- Carries light from an LED behind a drive tray to a square window in its front.
- Datum: tray centre line (x), back of the plastic front (y, rearward), tray underside (z); mm.
- LED: x = -52.6, z = 12.25, face at y = 178.5.
- Window: 2.5 square at x = -49.5, z = 15.9; front face at y = -11.4.
- Steel rail: outer face x = -51.85, 0.8 thick, cut down to z = 3.9 ahead of y = 22.5. Its flange starts at z = 13.4 and reaches x = -54.2; the bay wall is just beyond.
- Rail holes: 2.3, countersunk to 3.3 inside, at z = 7.45, y = 41, 74, 118 and 168. At y = 118 a spring foot 0.2 thick must be held against the rail.
- Drive-screw heads at y = 33.9, 47.9, 135.5 and 149.5 need z = 3.75 to 11.15 clear.
- No load but vibration; 300,000 a year.

Light has to travel 189 mm and shift sideways and down on the way, in a gap of about 2.5 mm. A solid pipe of clear polycarbonate does this by total reflection, moulded in a polished tool.

It is 2.2 square at the window. Along the rail it is 1.6 thick, which keeps it 0.75 inside the flange's edge, where the bay can't rub it. The shift, with its bends, is made between y = 7.3 and 21.1, where the rail is low. The bends have an 11 mm inside radius both from above and from the side. Since the pipe turns both ways at once, its inner edge really bends on about 8 mm, 3.5 times the section, which is still wide enough that little light escapes. The rear end stops 1 mm short of the LED.

Four tabs reach down from the pipe to the rail holes, clear of the screw heads, and each carries a 2 mm peg. The pegs are heat-staked flush into the countersinks, so nothing stands out toward the drive. The tab at y = 118 is set 0.2 off the rail and clamps the spring's foot.

CAD program (CadQuery, mm):

```python
"""Status light pipe. way is 1 for the upper pipe and -1 for the lower; they pass either side of the drive screws."""

import cadquery as cq

DRIVE_W = 101.6
DRIVE_PLAY = 0.5
DRIVE_END = 178
DRIVE_GAP = 0.15
DRIVE_HOLE_UP = 6.35
HEAD_ROOM = 7.4
HEIGHT = 27.2
MID = HEIGHT / 2
FACE_Y = -11.4
SHEET = 0.8
FILM = 0.15
RAIL_IN = (DRIVE_W + DRIVE_PLAY) / 2
RAIL_OUT = RAIL_IN + SHEET
SCREW_Z = SHEET + FILM + DRIVE_GAP + DRIVE_HOLE_UP
LEAF = 0.2
LEAF_CREST = (-56, 102)
LEAF_SPAN = 24
PIPE = 2.2
PIPE_X = -49.5
PIPE_PITCH = 4.6
PIPE_BEND = 11
PIPE_RUN, PIPE_SPREAD, PIPE_END = 1.6, (HEAD_ROOM + PIPE) / 2, DRIVE_END - 0.5  # along the rail they are thinner, and lie well inside its flanges
PIPE_RUN_X = -RAIL_OUT - PIPE / 2
PIPE_DROPS = {1: (9.7, 18.7), -1: (15, 29)}  # where the upper and the lower pipe drop to the rail
PIPE_PLAN = [(PIPE_X, FACE_Y), (PIPE_X, PIPE_DROPS[1][0], PIPE_BEND), (PIPE_RUN_X, PIPE_DROPS[1][1], PIPE_BEND), (PIPE_RUN_X, PIPE_END)]
LEAF_PEG_Y = LEAF_CREST[1] + LEAF_SPAN / 2 + 4
PEG_YS = {1: (41, 74, LEAF_PEG_Y, 168), -1: (55, 82, 126, 173.5)}  # upper and lower pipe
PEG, PEG_HOLE, PEG_SINK, PEG_SPARE, PEG_TAB = 2, 2.3, 3.3, 0.5, (4, 1.4)


def outline(points):
    """A sketch from corners (x, y) or (x, y, radius)."""
    sketch = cq.Sketch().polygon([p[:2] for p in points + points[:1]])
    for x, y, radius in (p for p in points if len(p) == 3):
        corner = cq.selectors.NearestToPointSelector((x, y, 0))
        sketch = sketch.vertices(corner).fillet(radius).reset()
    return sketch


def strip(path, thickness):
    """The section of a strip along a centre line: its ends (x, y), and between them its bends (x, y, inside radius)."""
    points, sides = [cq.Vector(*p[:2]) for p in path], {1: [], -1: []}
    ways = [(b - a).normalized() for a, b in zip(points, points[1:])]
    for p, a, b in zip(path, ways[:1] + ways, ways + ways[-1:]):
        mitre = cq.Vector(-a.y - b.y, a.x + b.x) * (1 / (1 + a.dot(b)))
        for side, corners in sides.items():
            at, outside = cq.Vector(*p[:2]) + mitre * (side * thickness / 2), side * a.cross(b).z < 0
            corners.append((at.x, at.y, *(r + thickness * outside for r in p[2:])))
    return outline(sides[-1] + sides[1][::-1])


way = 1
staked = True

front, run = MID + way * PIPE_PITCH / 2, SCREW_Z + way * PIPE_SPREAD
bends, sink = PIPE_DROPS[way], (PEG_SINK - PEG_HOLE) / 2

side_view = strip([(FACE_Y, front), (bends[0], front, PIPE_BEND), (bends[1], run, PIPE_BEND), (PIPE_END, run)], PIPE)
plan = cq.Workplane("XY").placeSketch(strip(PIPE_PLAN, PIPE)).extrude(HEIGHT)
pipe = cq.Workplane("YZ").placeSketch(side_view).extrude(-RAIL_OUT - PIPE_RUN).intersect(plan)

for y in PEG_YS[way]:
    seat = -RAIL_OUT - LEAF * (y == LEAF_PEG_Y)  # one tab clamps the rail spring's foot
    half, end = PEG_TAB[0] / 2, SCREW_Z - way * PEG_TAB[0] / 2
    tab = outline([(y - half, run), (y - half, end, 1), (y + half, end, 1), (y + half, run)])
    seat_plane = cq.Workplane("YZ", origin=(seat, 0, 0))
    pipe = pipe.union(seat_plane.placeSketch(tab).extrude(-PEG_TAB[1]))
    peg = (
        cq.Workplane("YZ", origin=(seat, y, SCREW_Z))
        .circle(PEG / 2)
        .extrude(-RAIL_IN - seat + (0 if staked else PEG_SPARE))
    )
    pipe = pipe.union(peg)
    if staked:  # heat-staked flush into the rail's countersink
        head = cq.Solid.makeCone(
            PEG_HOLE / 2, PEG_SINK / 2, sink,
            cq.Vector(-RAIL_IN - sink, y, SCREW_Z), cq.Vector(1, 0, 0),
        )
        pipe = pipe.union(cq.Workplane(obj=head))

result = pipe
```
